- Carries a toy robot's head and lets it be pressed 1 mm down to work a switch. Pats land up to 33 mm off the axis and must not jam it.
- z = 0 is the top of the neck's visible ring, front is -y; mm.
- Head: two shells closing from front and rear, with a 31.5 hole and a cross slot 38.6 long, 8.15 wide, from z -2.15 to 0.05.
- Fixed post on the axis: 8 across from z -4 to -1, and 5.2 across from 21.2 to 25.2, where a 7 mm washer caps it. Its shoulder at -4 is the lower stop.
- Spring round the post: 12.6 outside, pushing up from z -11.6.
- Switch: top at z -16.1, y -9.9, pressed through a rubber pad 6 across and 2 thick, 0.35 clear at rest.
- Post's foot: fork 6.3 wide round y -9.9, z -13.2 to -11.6; the head must not turn.
- Torso collar: bore 31.7.
- Two eye leads with their plug pass at y 10.2.
- 100,000 a year.

Jamming decides the shape. A tall guide tube rides on the post with a 3 mm land at each end, 28 mm apart overall. For a pat 33 mm off the axis and friction of 0.25, 2 x 0.25 x 33 / 28 = 0.59; it would lock at 1. The bores have 0.3 mm of play, and four gussets brace the tube on the ring's roof.

A hollow finger reaches down through the post's fork to the rubber pad. It presses the switch and, with about 0.13 mm of room each side, also stops the head turning.

Two lugs, 38 mm over their ends and 8 mm wide, are trapped when the head's shells close. The skirt is 31.2 mm across, which leaves 0.25 mm all round to the torso's collar. A 6.4 x 3.6 mm slot passes the eye leads.

It is white ABS, parted under the lugs, with the gate on a lug inside the head. Its walls are 1.2 mm, and thin to 1.0 at the skirt's lower edge and 0.9 just under the tube's top land.

The part in FreeCAD (millimetres):

```python
"""Neck. The top of its skirt lies on z = 0. All over that, and all inside the skirt, is out of sight. NECK_TOP and the other heights below are from the floor under the robot."""

import math
import FreeCAD as App
import Part
from FreeCAD import Vector

BOTH = (1, -1)
DRAFT = 0.75
INSIDE_R, OUTSIDE_R, RIB_R = 0.6, 1.8, 0.4  # corners: half the wall inside, one wall more outside, less at a thin rib's root
NECK_D = 31.2
NECK_WALL = 1.2
NECK_LOW = 48.6
NECK_TOP = 57.8
NECK_LUG_X = 19
NECK_LUG_W = 8
NECK_LUG_T = 2.1
GUIDE_LOW, GUIDE_TOP, GUIDE_LAND, GUIDE_PLAY = 54.8, 83, 3, 0.3  # a land at each end guides it over 28 mm, so that a press anywhere on the head slides it
POST_D = 8
POST_TOP_D = 5.2
FINGER_Y, FINGER_D, NECK_WIRE_Y = -9.9, 6, 10.2
BOX_TOP = 38.2
BOARD_T = 1
TACT_H = 2.5
BUMPER_T = 2
BUMPER_GAP = 0.35
FINGER_LOW = BOX_TOP + BOARD_T + TACT_H + BUMPER_GAP + BUMPER_T
Z_AXIS = Vector(0, 0, 1)


def outline(*points):
    """A flat face through points (y, z); a third number rounds that corner."""
    corners = [Vector(0, p[0], p[1]) for p in points]
    starts, ends, arcs = [], [], []
    for i, (corner, point) in enumerate(zip(corners, points)):
        if len(point) < 3:
            starts.append(corner)
            ends.append(corner)
            arcs.append(None)
            continue
        radius = point[2]
        back = (corners[i - 1] - corner).normalize()
        ahead = (corners[(i + 1) % len(corners)] - corner).normalize()
        half = back.getAngle(ahead) / 2
        start = corner + back * (radius / math.tan(half))
        end = corner + ahead * (radius / math.tan(half))
        middle = corner + (back + ahead).normalize() * (radius / math.sin(half) - radius)
        starts.append(start)
        ends.append(end)
        arcs.append(Part.Arc(start, middle, end).toShape())
    edges = []
    for i, arc in enumerate(arcs):
        if arc:
            edges.append(arc)
        edges.append(Part.LineSegment(ends[i], starts[(i + 1) % len(starts)]).toShape())
    return Part.Face(Part.Wire(edges))


def post(tip, root, d, draft=DRAFT):
    """An upright post, or the pin that forms a hole: d across at its tip, and wider toward its root."""
    length = (root - tip).Length
    return Part.makeCone(d / 2, d / 2 + length * math.tan(math.radians(draft)), length, tip)


def rib(xs, ys, zs, draft=DRAFT):
    """A rib: the box xs, ys, zs at its tip, which points up, and wider at its root."""
    (x0, x1), (y0, y1), (z0, z1) = sorted(xs), sorted(ys), sorted(zs)
    more = (z1 - z0) * math.tan(math.radians(draft))
    wedge = Part.makeWedge(x0 - more, z0, -y1 - more, -y1, x0, x1 + more, z1, -y0 + more, -y0, x1)
    return wedge.rotated(Vector(0, 0, 0), Vector(1, 0, 0), 90)


r, low, tip = NECK_D / 2, NECK_LOW - NECK_TOP, FINGER_LOW - NECK_TOP
boss, top, wide, narrow = GUIDE_LOW - NECK_TOP, GUIDE_TOP - NECK_TOP, (POST_D + GUIDE_PLAY) / 2, (POST_TOP_D + GUIDE_PLAY) / 2

neck = outline((0, top), (narrow + NECK_WALL, top), (wide + NECK_WALL, 0, INSIDE_R), (r, 0, OUTSIDE_R), (r - 0.1, low), (0, low)).revolve(Vector(0, 0, 0), Z_AXIS, 360)

# gussets round the guide
sections = []
for z, x0, x1, y in ((0, wide, r - 2.5, 0.5), (top / 2, wide - 0.5, wide + 0.3, 0.35)):
    sections.append(Part.makePolygon([Vector(x0, -y, z), Vector(x1, -y, z), Vector(x1, y, z), Vector(x0, y, z), Vector(x0, -y, z)]))
gusset = Part.makeLoft(sections, True, True)
neck = neck.fuse([gusset.rotated(Vector(0, 0, 0), Z_AXIS, angle) for angle in (45, 135, 225, 315)]).removeSplitter()
roots = []  # where the gussets meet the guide; the fillets run on along the skirt's top
for e in neck.Edges:
    c = e.CenterOfMass
    if 0.01 < c.z < top / 2 and math.hypot(c.x, c.y) < wide + NECK_WALL + INSIDE_R + 0.05 and abs(abs(c.x) - abs(c.y)) < 0.8:
        roots.append(e)
neck = neck.makeFillet(RIB_R, roots)

for hand in BOTH:  # lugs that the head's halves close on
    lug = rib((hand * (r - 2.5), hand * NECK_LUG_X), (-NECK_LUG_W / 2, NECK_LUG_W / 2), (-NECK_LUG_T, 0))
    neck = neck.fuse(lug).removeSplitter()
    roots = []
    for e in neck.Edges:
        c = e.CenterOfMass
        if r - 2.5 < hand * c.x < r and abs(c.y) < NECK_LUG_W / 2 + 0.1 and -NECK_LUG_T - 0.01 < c.z < -0.01:
            roots.append(e)
    neck = neck.makeFillet(INSIDE_R, roots)

hollow = outline((0, top), (narrow, top), (narrow, top - GUIDE_LAND), (narrow + 0.5, top - GUIDE_LAND - 0.6), (wide, boss + GUIDE_LAND), (wide, boss + 0.3), (wide + 0.2, boss),
                 (wide + NECK_WALL - 0.1, boss), (wide + NECK_WALL, -NECK_WALL, RIB_R), (r - NECK_WALL, -NECK_WALL, INSIDE_R), (r - NECK_WALL + 0.1, low), (0, low))
neck = neck.cut(hollow.revolve(Vector(0, 0, 0), Z_AXIS, 360))

# the finger over the switch, which also keeps the head from turning
root = Vector(0, FINGER_Y, -NECK_WALL)
neck = neck.fuse(post(Vector(0, FINGER_Y, tip), root, FINGER_D, 0.5)).removeSplitter()
neck = neck.makeFillet(INSIDE_R, [e for e in neck.Edges if (e.CenterOfMass - root).Length < 0.01])
bottom = Vector(0, FINGER_Y, tip + NECK_WALL)
neck = neck.cut(post(bottom, Vector(0, FINGER_Y, 0), FINGER_D - 2.4, 0.5))
neck = neck.makeFillet(INSIDE_R, [e for e in neck.Edges if (e.CenterOfMass - bottom).Length < 0.01])

# way for the eye leads and their plug
slot_r = 3.6 / 2
slot_x = 6.4 / 2 - slot_r
y0, y1 = NECK_WIRE_Y - slot_r, NECK_WIRE_Y + slot_r
slot = Part.Wire([
    Part.LineSegment(Vector(-slot_x, y0, 0), Vector(slot_x, y0, 0)).toShape(),
    Part.Arc(Vector(slot_x, y0, 0), Vector(slot_x + slot_r, NECK_WIRE_Y, 0), Vector(slot_x, y1, 0)).toShape(),
    Part.LineSegment(Vector(slot_x, y1, 0), Vector(-slot_x, y1, 0)).toShape(),
    Part.Arc(Vector(-slot_x, y1, 0), Vector(-slot_x - slot_r, NECK_WIRE_Y, 0), Vector(-slot_x, y0, 0)).toShape(),
])
neck = neck.cut(Part.Face(slot).extrude(Vector(0, 0, -NECK_WALL))).removeSplitter()

result = neck
Part.show(result)
```
